Holds a battery at one end of a beach machine and anchors a cable chain. One a year. Datum: deck's inner edge y = 0, deck toward +y, centre x = 0, sand z = 0.

- Battery: 24 x 34 x 105 mm, 180 g, with leads on top; lifted out to charge.
- Deck: top z 187, 8 mm thick; holes for two M3 screws at x −67.5 and −52.5, y 9.5.
- Chain's fixed end: pin at x −47.8, y −38.1, z 135, pointing along +y but turned 5.2° toward +x. It is 15 mm thick. Two 2.9 mm screws, 14 and 28 mm from the pin, enter this part on the −x side.
- Stay cord: arrives from −y, about 25 N, tied to the chain at x −121, y −740, z 151. It must pull upward on the chain, and run on the −x side of its pins to hold the links straight on their stops.
- Below: a carriage passes, top z 120. Its chain bracket reaches x −37.5, y −37, z 148.5.
- A shelf's edge lies at x −30.

The chain and cord need an anchor beyond the deck's edge, and the battery needs a pocket that doesn't take deck space. One PETG print does both by hanging in front of the edge.

The pocket has 3 mm walls and 1 mm of play. Its foot is at z 126, 6 mm higher than the carriage's top, and its rim at z 200, so 34 mm of battery stands out to be gripped. A 4 mm flange takes the two deck screws, and a 5 mm web ties it to the pocket.

A ledge, 7 mm thick, reaches over the chain's fixed end. The pad for that end's screws stands on the pocket's side wall, 8 mm below the ledge. One corner of the ledge is cut away by 4 mm from below, to give the carriage's chain bracket 5.5 mm of room. The cord's eye is at x −56, 8 mm to the −x side of the line of pins, and at z 188. It is 37 mm above the tie, so 25 N lifts the chain with about 1.3 N.

It prints upright, with support under flange, ledge, pad and the cord's eye.

The part in build123d (millimetres):

```python
"""Battery holder. An upright pocket for the battery, which also anchors the cable chain and its stay cord."""

from build123d import *

Y = Vector(0, 1, 0)
SIDES = (-1, 1)
ON_BASE = (Align.CENTER, Align.CENTER, Align.MIN)
HANGING = (Align.CENTER, Align.CENTER, Align.MAX)
CLEAR = {2.2: 2.6, 2.9: 3.4, 3: 3.4, 5: 5.5, 8: 8.2}
PILOT = {2.2: 1.7, 2.9: 2.3}
PILOT_DEPTH = {2.2: 6, 2.9: 8.5}
LEAD_IN = 0.5
BEAM_L = 2000
BEAM_Z = 75
WALL = 10
SIDE_WALL = 5
DECK_Z = 187
DECK_L = 100
TIE_PITCH = (15, 25)
TIE_COUNT = (10, 4)
TIE_MID_Y = 53
SOCKET_W = 60
SHELF_Z = 157
SHELF_T = 7
SPAN = BEAM_L + 2 * WALL
CARRIAGE_Y = 765
LINK_PITCH = 20
LINK_H = 15
LINK_ROOM_W = 20
CHAIN_END_L, CHAIN_END_HOLES = 33, (14, 28)
CHAIN_START = (-30, 40, 60)  # on the carriage
RETURN_LINKS, LOOP_LINKS, RUN_LINKS, KNEE_LINKS, STAYED_LINKS = 14, 7, 27, 4, 36
LOOP_BEND, KNEE_BEND = 180 / LOOP_LINKS, 1.3
CHAIN_BENDS = [0] * RETURN_LINKS + [LOOP_BEND] * LOOP_LINKS + [0] * RUN_LINKS + [KNEE_BEND] * KNEE_LINKS + [0] * STAYED_LINKS
BATTERY = (24, 34, 105)
HOLDER_X, HOLDER_WALL, HOLDER_PLAY, HOLDER_FOOT_Z, HOLDER_TOP_Z = -78, 3, 1, 126, 200
HOLDER_W, HOLDER_L = (size + HOLDER_PLAY + 2 * HOLDER_WALL for size in BATTERY[:2])
FLANGE_X, FLANGE = -60, (28, 20, 4)
LEDGE_Y, LEDGE_L = -30, 32
LEDGE_RELIEF = (11, 12, 4)
CORD_EYE, CORD_LUG = (-56, -36, 188), (14, 5, 14)


def facing(point, z_dir, x_dir=None):
    """The place of a piece whose z axis points along z_dir."""
    return Location(Plane(origin=point, x_dir=x_dir, z_dir=z_dir))


def chain_pins():
    """The place of each link's rear pins, and last that of the fixed end's."""
    place, pins = CARRIAGE * Location(CHAIN_START, (0, 0, -90)), []
    for bend in CHAIN_BENDS:
        pins.append(place * Rot(0, 0, -bend))
        place = pins[-1] * Pos(LINK_PITCH, 0, 0)
    return [*pins, place]


DECK = Pos(0, SPAN - DECK_L, 0)
CARRIAGE = Pos(0, CARRIAGE_Y, BEAM_Z)
CHAIN_PINS = chain_pins()
FIXED_END = DECK.inverse() * CHAIN_PINS[-1]
FIXED_END_SCREWS = [FIXED_END * facing((x, LINK_H / 2, 0), -Y) for x in CHAIN_END_HOLES]
TIE_SLOTS = [Pos(0, TIE_MID_Y) * place for place in GridLocations(*TIE_PITCH, *TIE_COUNT).locations]
FLANGE_SCREWS = [Pos(FLANGE_X + i * TIE_PITCH[0] / 2, DECK_L - max(p.position.Y for p in TIE_SLOTS), DECK_Z + FLANGE[2]) for i in SIDES]

inner_side = HOLDER_X + HOLDER_W / 2
with BuildPart() as holder:
    with Locations((HOLDER_X, -HOLDER_L / 2, HOLDER_FOOT_Z)):
        Box(HOLDER_W, HOLDER_L, HOLDER_TOP_Z - HOLDER_FOOT_Z, align=ON_BASE)
    fillet(holder.edges().filter_by(Axis.Z).group_by(Axis.X)[0], 2)
    # flange on the deck, with a web
    with Locations((FLANGE_X, (FLANGE[1] - HOLDER_WALL) / 2, DECK_Z)):
        Box(FLANGE[0], FLANGE[1] + HOLDER_WALL, FLANGE[2], align=ON_BASE)
    with BuildSketch(Plane.YZ.offset(FLANGE_X - FLANGE[0] / 2)):
        Polygon((0, DECK_Z), (FLANGE[1], DECK_Z), (FLANGE[1], DECK_Z + FLANGE[2]), (0, HOLDER_TOP_Z), align=None)
    extrude(amount=-SIDE_WALL)
    with Locations(*FLANGE_SCREWS):
        Cylinder(CLEAR[3] / 2, FLANGE[2], align=HANGING, mode=Mode.SUBTRACT)
    # ledge over the chain's fixed end, and the pad that it is screwed to
    with Locations((inner_side, LEDGE_Y, SHELF_Z)):
        Box(-inner_side - SOCKET_W / 2 - LEAD_IN, LEDGE_L, SHELF_T, align=(Align.MIN, Align.CENTER, Align.MAX))
    with Locations(FIXED_END * Pos(LINK_H / 2, LINK_H / 2, 0)):
        Box(CHAIN_END_L - LINK_H / 2, LINK_H, LINK_ROOM_W - 2 * HOLDER_WALL, align=(Align.MIN, Align.MIN, Align.CENTER))
    with Locations(*FIXED_END_SCREWS):
        Cylinder(PILOT[2.9] / 2, PILOT_DEPTH[2.9], align=HANGING, mode=Mode.SUBTRACT)
    # room under the ledge's corner for the chain's moving end
    with Locations((-SOCKET_W / 2 - LEAD_IN, LEDGE_Y - LEDGE_L / 2, SHELF_Z - SHELF_T)):
        Box(*LEDGE_RELIEF, align=(Align.MAX, Align.MIN, Align.MIN), mode=Mode.SUBTRACT)
    # eye for the stay cord
    with Locations(CORD_EYE):
        Box(*CORD_LUG)
        Cylinder(2, CORD_LUG[1], rotation=(90, 0, 0), mode=Mode.SUBTRACT)
    with Locations((HOLDER_X, -HOLDER_L / 2, HOLDER_FOOT_Z + HOLDER_WALL)):
        Box(BATTERY[0] + HOLDER_PLAY, BATTERY[1] + HOLDER_PLAY, BATTERY[2], align=ON_BASE, mode=Mode.SUBTRACT)
    chamfer(holder.edges(Select.LAST).group_by(Axis.Z)[-1], 2 * LEAD_IN)

result = holder.part
```
